To lock an adjustable stop, this small slider passes the force of a clamp cone to the rim of a round steel sleeve. From the M5 clamp screw's axis on the housing face, the sleeve's axis is 19.04 mm away and its rim is Ø27, from 0.8 to 4.4 mm above the face and moving up to 0.7 mm toward the face or 0.6 mm away from it with the setting; the cone has a 30° half angle, Ø6.2 at its tip and Ø8.5 at 4 mm height, and a cover guides the slider in a slot 6 mm wide and 4.2 mm high. It presses with 740 N, is loosened and tightened at each resetting, and is needed 3,000 times a year.

The slider is short and fully in compression, so its two curved ends decide the shape. One end is a hollow of 13.5 mm radius that matches the sleeve's rim. The other is part of a cone seat that matches the clamp cone.

At 5.8 mm wide and 4 mm high it slides in its slot with 0.2 mm of play each way. With the stop right out, only 2.6 mm of height overlaps the rim: 740/(5.8 × 2.6) = 49 MPa. That won't mark a steel sleeve, so the stop can be set again in nearly the same place.

Between the two hollows, the top edge is 1.3 mm thick on the centreline. 42CrMo4 keeps that edge from yielding if someone overtightens the screw. The outline and the cone seat are both milled from one side of bright flat bar. The part is then tumbled and blackened.

The model, in OpenSCAD:

```openscad
// Clamp shell. On the housing's face at z = 0, with the clamp screw on the z axis and its stop sleeve toward +x.

$fn = 192;

BORE_X = 17.5;
CLAMP_UP = 7.5;  // the clamp screw, above the sleeve's axis
HEAD_D = 27;
CLAMP_REACH = norm([BORE_X, CLAMP_UP]);
SHELL_W = 5.8;
SHELL_H = 4;
SHELL_START = 2.2;
CONE_D = 8.5;
CONE_TIP_D = 6.2;
CONE_ANGLE = 30;
CONE_SLOPE = tan(CONE_ANGLE);
eps = 0.01;

// A through bore below z = 0, with a lead-in.
module seat(d, depth, mouth, slope) {
    rotate_extrude()
        polygon([
            [0, -depth - eps],
            [d / 2, -depth - eps],
            [d / 2, -mouth / slope],
            [d / 2 + mouth, 0],
            [d / 2 + mouth, eps],
            [0, eps]
        ]);
}

module shell() {
    difference() {
        linear_extrude(SHELL_H)
            difference() {
                translate([SHELL_START, -SHELL_W / 2])
                    square([CLAMP_REACH / 2, SHELL_W]);
                translate([CLAMP_REACH, 0])
                    circle(d = HEAD_D);
            }
        translate([0, 0, SHELL_H])
            seat(CONE_TIP_D, SHELL_H, (CONE_D - CONE_TIP_D) / 2, CONE_SLOPE);
    }
}

shell();
```
